Job: lock a 345 g cabinet heater onto the lower edge of a 35 mm hat rail, and let go when a screwdriver pulls it down 3 mm.

Heights are from the heater's foot, depths forward from the rail's face, x from the centreline. The rail's lower edge is at height 48.5 ± 0.3; its lip is 1 or 1.5 thick. The part slides vertically between cheeks 15.2 apart. Lips 11.4 apart hold it from behind at heights 17.5 to 22.5 and 32 to 37; the groove in front of them runs from depth 1 to −2.2. Nothing may stand behind −4.

A coil, 3.8 × 14, sits at x 0, depth 0, from height 14.5, and pushes up with 12 to 20 N. A wall with its underside at height 42.2 and its rear edge at depth 1 can serve as a stop. Two notches in it, from x 3.1 to 5.7 on either side, are open to depth 4.1. The screwdriver arrives from the front at x ±15, height 9. We build 40,000 a year in air up to 55 °C.

Sliding fits, a snap and a spring pocket in one piece call for injection moulding; glass-filled PA6 V0 keeps its shape under the constant spring load.

The nose is 32 mm wide. Its ramp, near 45°, lets the rail push the latch down as the heater swings in. Behind it, a land at depth −1.7 clears even the 1.5 mm lip and catches it by 1.1 mm. A shallow wedge then seats on the rail's edge, 0.4 mm before the latch reaches its stop, so the spring takes up play.

Four wings run in the guide groove. A tongue 5 mm wide, 1.4 thick and 12 long snaps its barb under the wall and keeps latch and coil in place. The barb overlaps the wall by 0.8 mm, so snapping in strains the tongue 1.5 × 1.4 × 0.8/12² = 1.2%.

At the foot, a 39 mm yoke has a loop on each side for the screwdriver, so either hand can release it.

The model, in OpenSCAD:

```openscad
// Rail latch, lying on its back: y is the height from the heater's foot, z the depth forward from the rail's face.

$fn = 96;

BACK = -4;
DRAFT = 0.6;
PLAY = 0.2;
WALL = 1.8;
RIB_BACK = 1;
BOX_H = 44;
RAIL_W = 35;
RAIL_LOW = 48;
RAIL_SEAT = 35.5;
RAIL_TOP = RAIL_LOW + RAIL_SEAT;
WEDGE = 0.2;
HOOK_SLOT = 1.6;
LATCH_W = 11;
LATCH_HEAD = 32;
LATCH_REACH = 2.2;
LATCH_GRIP = 0.4;
WING = 1.8;
WING_LEAD = 1;
LIP = 1.8;
LIP_SPANS = [[17.5, 22.5], [32, 37]];
LATCH_ENTRY = 4.4;
SPINE_X = [3.5, LATCH_W / 2];
SPINE_FOOT = 14;
SPINE_D = 3.7;
NOSE_FOOT = 45;
NOSE_GAP = 0.1;
NOSE_LAND = NOSE_GAP + HOOK_SLOT;  // behind the deep rail's lip even while the nose is pressed on the rail seat
YOKE_W = 39;
YOKE_BAR = 2;
LOOP_X = [12.8, 17.5];
LOOP_SPAN = [7.5, 10.5];
TONGUE_W = 5;
TONGUE_T = 1.4;
TONGUE_L = 12;
BARB_H = 1;
BARB_L = 2.3;
COIL_D = 3.8;
COIL_FITTED = 14;
COIL_SEAT = 14.5;
LUG_H = 2.5;

face = RIB_BACK - PLAY;
tip = RAIL_LOW + LATCH_REACH;
catch = BOX_H - WALL;
seat = RAIL_TOP - RAIL_W + LATCH_GRIP;
root = catch - TONGUE_L;
eps = 0.01;

function about(size, middle = 0) = [middle - size / 2, middle + size / 2];

// The corners of a rectangle between two x and two y, at height z.
function patch(x, y, z, inset = 0) = [
    [x[0] + inset, y[0] + inset, z],
    [x[1] - inset, y[0] + inset, z],
    [x[1] - inset, y[1] - inset, z],
    [x[0] + inset, y[1] - inset, z]
];

// A rib or pocket that narrows by the draft from the first z to the second.
module block(x, y, z, draft = DRAFT) {
    near = patch(x, y, z[0]);
    far = patch(x, y, z[1], abs(z[1] - z[0]) * tan(draft));
    polyhedron(
        points = z[0] < z[1] ? concat(near, far) : concat(far, near),
        faces = [[0, 1, 2, 3], [7, 6, 5, 4], [4, 5, 1, 0], [5, 6, 2, 1], [6, 7, 3, 2], [7, 4, 0, 3]]
    );
}

// A side view of [y, z] corners, drawn out between two x.
module prism(x, corners) {
    translate([x[0], 0, 0])
        rotate([90, 0, 90])
            linear_extrude(height = x[1] - x[0])
                polygon(corners);
}

module both_sides() {
    children();
    mirror([1, 0, 0]) children();
}

// The spring's pocket, the relief that lets the nose pass the box's head wall, and the coring of the yoke.
module latch_pockets() {
    cored = [COIL_D / 2 + YOKE_BAR, LOOP_X[0] - YOKE_BAR];
    block(about(COIL_D + 2 * PLAY),
          [COIL_SEAT - LUG_H - LATCH_ENTRY - PLAY, COIL_SEAT + COIL_FITTED],
          [face + eps, -COIL_D / 2 - 0.1], 0);
    block(about(2 * SPINE_X[0]), [NOSE_FOOT, RAIL_LOW + 1], [face + eps, -NOSE_GAP]);
    both_sides() block(cored, LOOP_SPAN, [face + eps, BACK + LIP]);
}

module body() {
    block(about(LATCH_W), [LOOP_SPAN[1], RAIL_LOW], [face, BACK]);
    for (span = LIP_SPANS)
        block(about(LATCH_W + 2 * WING), [span[0] + WING_LEAD, span[1] + WING_LEAD],
              [face, BACK + LIP + PLAY / 2]);
    // nose: a ramp that the rail's lip rides on, a land that locks behind it, and a wedge that the spring seats on its edge
    prism(about(LATCH_HEAD), [
        [NOSE_FOOT, -NOSE_GAP], [NOSE_FOOT + 0.05, BACK], [RAIL_LOW, BACK],
        [tip, -NOSE_LAND - PLAY], [tip, -NOSE_LAND],
        [seat + WEDGE, -NOSE_LAND], [seat - WEDGE, -NOSE_GAP]
    ]);
    both_sides() block(SPINE_X, [SPINE_FOOT, RAIL_LOW - 1], [face, SPINE_D]);
}

// tongue, whose barb snaps under the box's head wall and keeps the latch in its guides
module tongue() {
    prism(about(TONGUE_W), [
        [root, face], [root, face - TONGUE_T - 1], [root + 1, face - TONGUE_T],
        [catch, face - TONGUE_T], [catch, face + BARB_H],
        [catch - 0.6, face + BARB_H], [catch - BARB_L, face]
    ]);
}

module latch() {
    difference() {
        union() {
            difference() {
                body();
                block(about(2 * SPINE_X[0]), [root, NOSE_FOOT + 0.5], [BACK - eps, face + eps]);
            }
            tongue();
            // yoke with a loop on each side, which a screwdriver reaches from the front
            block(about(YOKE_W), [LOOP_SPAN[0] - YOKE_BAR, LOOP_SPAN[1] + YOKE_BAR], [face, BACK]);
        }
        both_sides() block(LOOP_X, LOOP_SPAN, [BACK - eps, face + eps]);
        latch_pockets();
    }
}

latch();
```
